Under a toy quadcopter hangs a 10 g camera that the user tilts by hand. This part joins it to the belly. In mm: x from the middle, y rearward from the arms, z from the floor.

- Belly: underside z 62, about 0.9 thick, with a free edge at y 20.7 and room behind it for a part 12 wide.
- One 2.3 x 10 screw may enter the frame at (0, -6).
- Skids: on both sides their feet stand against the belly from x 7.2 outward, down to z 59. Their screws' heads, 4.4 wide at (±10.5, ±13) and rounded by 1.05 at the lower edge, reach down to z 57.1.
- A socket, 9.8 x 4.4, stands out of the belly at (1, -18) down to z 56.3. Its plug comes from below.
- The camera has two ears, 3 apart about x 0, and a 1.7 screw that squeezes them. The tilt axis is at y 11.5, z 42; the case's flat top lies 4.5 below it.
- Tilt must end at level and at 45 degrees down.
- In a crash the camera pulls with 1.6 N at z 26.5, in any direction.
- 50,000 a year.

One screw is allowed, so the other end hooks on. The bracket is held up behind its place and slid forward 2 mm, and its clip takes the belly's edge. The hole round the socket is 7.4 mm long to allow that slide.

A 3 mm lug fits between the camera's ears. Its lower edge has two flats at 45 degrees to each other, and the case's top meets one at each end of the tilt, so no stop pins are needed. Sideways, 1.6 N at 20.9 mm below the lug's root gives 33 N mm, or about 3 MPa on its 3 x 8 mm section. That is little for ABS. The post's floor, on which the lug stands, is only 0.95 mm thick and bends more: each side takes half the moment on an 8 x 0.95 mm section, which gives about 14 MPa. ABS yields near 40 MPa, so that holds too.

A hollow stepped post drops from a 1 mm plate to the lug, and a rim on top of the plate stands against the belly. The rim is 13.8 mm wide and leaves 0.3 mm to the skids' feet on each side. The plate, 17 mm wide, lies below the feet, and its upper edges pass the rounded heads of their screws by about 0.15 mm. The mould parts down the middle, which leaves the lug's friction faces flat and frees the clip. It also needs a slide from above for the hollow post, the room inside the rim and the hole round the socket, and one from below for the well of the screw's head.

CAD program (build123d, mm):

```python
"""Camera bracket. The keel is the belly."""

import math
from build123d import *

WALL, SKIN = 0.95, 0.8  # SKIN: the belly, of polypropylene, which gives in a crash
RIB_T = 1.1  # at the root
DRAFT = 1.0
FINE_DRAFT = 0.6  # ribs, bosses, bores and long walls
LEAD_IN = 0.3
CLEAR_D = 1.9
BIG_CLEAR_D = 2.5
BIG_WELL_D = 4.9
KEEL_Z = 62
KEEL_END = 29
BRACKET_SCREW_Y = -6
BELLY_SEAT_Z = 59
PORT_W = 9.8
PORT_T = 4.4
PORT_X = 1
PORT_Y = -18
TILT_Y, TILT_Z, TILT_RANGE = 11.5, 42, 45
BRACKET_Z, BRACKET_HALF, BRACKET_FRONT, BRACKET_BACK = 56.3, 8.5, -29, 24
TRAY_HALF, TRAY_FRONT, TRAY_BACK = 6.9, -13.6, 18.4  # ribs between bracket and keel
HOOK_HALF, HOOK_Y, HOOK_T, HOOK_L = 6, 21, 1.3, 2  # it slides forward over the keel
POST_STEPS = [(11.4, 52), (9.6, 47.4)]  # diameter, lower end
LUG_T = 3
LUG_FRONT = 4
LUG_BACK = 7
CASE_TOP_Z = 37.5
UP = (0, 0, 1)
DOWN = (0, 0, -1)
LEFT = (1, 0, 0)
RIGHT = (-1, 0, 0)


def tan(degrees):
    return math.tan(math.radians(degrees))


def outline(points):
    """A polygon in the XY plane; a third number at a point rounds that corner."""
    with BuildSketch() as sketch:
        Polygon(*[p[:2] for p in points], align=None)
        for x, y, radius in (p for p in points if len(p) > 2):
            fillet(sketch.vertices().sort_by_distance((x, y, 0))[0], radius)
    return sketch.sketch


def symmetric(half):
    """A list of points and its mirror image about the second axis."""
    return [*half, *[(-p[0], *p[1:]) for p in reversed(half) if p[0]]]


def prism(plane, points, length, draft=0):
    """An outline on a plane, extruded along the normal and narrowing by its draft."""
    with BuildPart() as part:
        with BuildSketch(plane):
            add(outline(points))
        extrude(amount=length, taper=draft)
    return part.part


def rectangle(u0, u1, v0, v1, *radius):
    return [(u0, v0, *radius), (u1, v0, *radius), (u1, v1, *radius), (u0, v1, *radius)]


def block(x0, x1, y0, y1, z0, z1):
    (x0, x1), (y0, y1), (z0, z1) = sorted((x0, x1)), sorted((y0, y1)), sorted((z0, z1))
    return Solid.make_box(x1 - x0, y1 - y0, z1 - z0, Plane((x0, y0, z0)))


def post(at, way, diameter, length, draft=0):
    """A boss or pin from a point along a way; with draft it widens as it goes."""
    plane = Plane(at, z_dir=way)
    if draft:
        return Solid.make_cone(diameter / 2, diameter / 2 + length * tan(draft), length, plane)
    return Solid.make_cylinder(diameter / 2, length, plane)


def turned(profile, at=(0, 0, 0), way=UP):
    """A profile of (radius, length) revolved about an axis."""
    with BuildPart() as part:
        with BuildSketch(Plane.XZ):
            add(outline(profile))
        revolve(axis=Axis.Z)
    return part.part.moved(Plane(at, z_dir=way).location)


def carved(views, inset=0):
    """The body that has these outlines, each seen square to its plane; with inset, the room inside its walls."""
    with BuildPart() as part:
        for k, (plane, points) in enumerate(views):
            with BuildSketch(plane.offset(-200)):
                add(outline(points))
                if inset:
                    offset(amount=-inset, kind=Kind.INTERSECTION)
            extrude(amount=400, mode=Mode.INTERSECT if k else Mode.ADD)
    return part.part


def keel_floor(y):
    """Height of the keel's inner face, which has draft toward the tail."""
    return KEEL_Z + SKIN + (KEEL_END - y) * tan(FINE_DRAFT)


def both_sides(shapes):
    return [*shapes, *[shape.mirror(Plane.YZ) for shape in shapes]]


def tilt_hole():
    return post((-LUG_T, TILT_Y, TILT_Z), LEFT, CLEAR_D - 0.1, 2 * LUG_T)


def port_hole():
    """Long enough for the bracket to slide off its hook."""
    return block(PORT_X - PORT_W / 2 - 0.4, PORT_X + PORT_W / 2 + 0.4, PORT_Y - PORT_T / 2 - HOOK_L - 0.6, PORT_Y + PORT_T / 2 + 0.4, BRACKET_Z - 1, BRACKET_Z + 2)


def bracket_well():
    return post((0, BRACKET_SCREW_Y, BELLY_SEAT_Z), DOWN, BIG_WELL_D, BELLY_SEAT_Z - BRACKET_Z + 1, DRAFT)


def bracket_hook():
    """Half of the clip that takes the keel's edge."""
    lip, back = keel_floor(HOOK_Y - HOOK_L) + 0.1, HOOK_Y + HOOK_T
    clip = [(TRAY_BACK - WALL / 2, KEEL_Z - HOOK_T), (back, KEEL_Z - HOOK_T, 0.6), (back, lip + HOOK_T, 0.6), (HOOK_Y - HOOK_L, lip + HOOK_T), (HOOK_Y - HOOK_L, lip + LEAD_IN),
            (HOOK_Y - HOOK_L + 2 * LEAD_IN, lip), (HOOK_Y, lip), (HOOK_Y, KEEL_Z), (TRAY_BACK - WALL / 2, KEEL_Z)]
    return prism(Plane.YZ, clip, HOOK_HALF, FINE_DRAFT)


def post_room(inset):
    (wide, step_z), (narrow, end_z) = POST_STEPS
    return turned([(0, BRACKET_Z + 2), (wide / 2 - inset + 0.1, BRACKET_Z + 2), (wide / 2 - inset, step_z + inset + 0.6), (narrow / 2 - inset + 0.1, step_z + inset - 0.4),
                   (narrow / 2 - inset, end_z + inset), (0, end_z + inset)], (0, TILT_Y, 0))


reach, top, wide, ring = TILT_Z - CASE_TOP_Z, BRACKET_Z + 1, POST_STEPS[0][0], POST_STEPS[1][1] + 1.4
corner = reach * tan(TILT_RANGE / 2)  # the lug's two flats end the tilt
lug = [(-LUG_FRONT, 6), (-LUG_FRONT, -reach), (corner, -reach, reach - 0.05), (LUG_BACK, -reach + (LUG_BACK - corner) * tan(TILT_RANGE)), (LUG_FRONT, 4.5), (LUG_FRONT, 6)]
with BuildPart() as bracket:
    add(post_room(0))
    split(bisect_by=Plane.XY.offset(top), keep=Keep.BOTTOM)
    add(turned([(0, ring - 0.7), (wide / 2 - 0.1, ring - 0.6, 0.4), (wide / 2 - 0.1, ring + 0.6, 0.4), (0, ring + 0.7)], (0, TILT_Y, 0)))
    add(carved([(Plane.XY, rectangle(-BRACKET_HALF, BRACKET_HALF, BRACKET_FRONT, BRACKET_BACK, 7)),
                (Plane.XZ, symmetric([(0, BRACKET_Z - 0.1), (BRACKET_HALF + 1, BRACKET_Z), (BRACKET_HALF + 1, top)]))]))
    add(prism(Plane.YZ.offset(-LUG_T / 2), [(TILT_Y + p[0], TILT_Z + p[1], *p[2:]) for p in lug], LUG_T))
    add(prism(Plane.XY.offset(top), symmetric([(TRAY_HALF, TRAY_FRONT), (TRAY_HALF, TRAY_BACK), (0, TRAY_BACK + 0.1)]), KEEL_Z - top, FINE_DRAFT))
    add(prism(Plane((0, 0, KEEL_Z), x_dir=RIGHT, z_dir=DOWN), rectangle(WALL + 0.05 - TRAY_HALF, TRAY_HALF - WALL - 0.05, TRAY_FRONT - 1, TRAY_BACK - RIB_T), KEEL_Z - top, FINE_DRAFT), mode=Mode.SUBTRACT)
    add(both_sides([bracket_hook()]))
    add(post((0, BRACKET_SCREW_Y, KEEL_Z), DOWN, BIG_WELL_D + 2 * WALL, KEEL_Z - top, DRAFT))
    add(post((0, BRACKET_SCREW_Y, BELLY_SEAT_Z), UP, BIG_CLEAR_D, KEEL_Z - BELLY_SEAT_Z, FINE_DRAFT), mode=Mode.SUBTRACT)
    add([post_room(WALL), tilt_hole(), port_hole(), bracket_well()], mode=Mode.SUBTRACT)

result = bracket.part
```
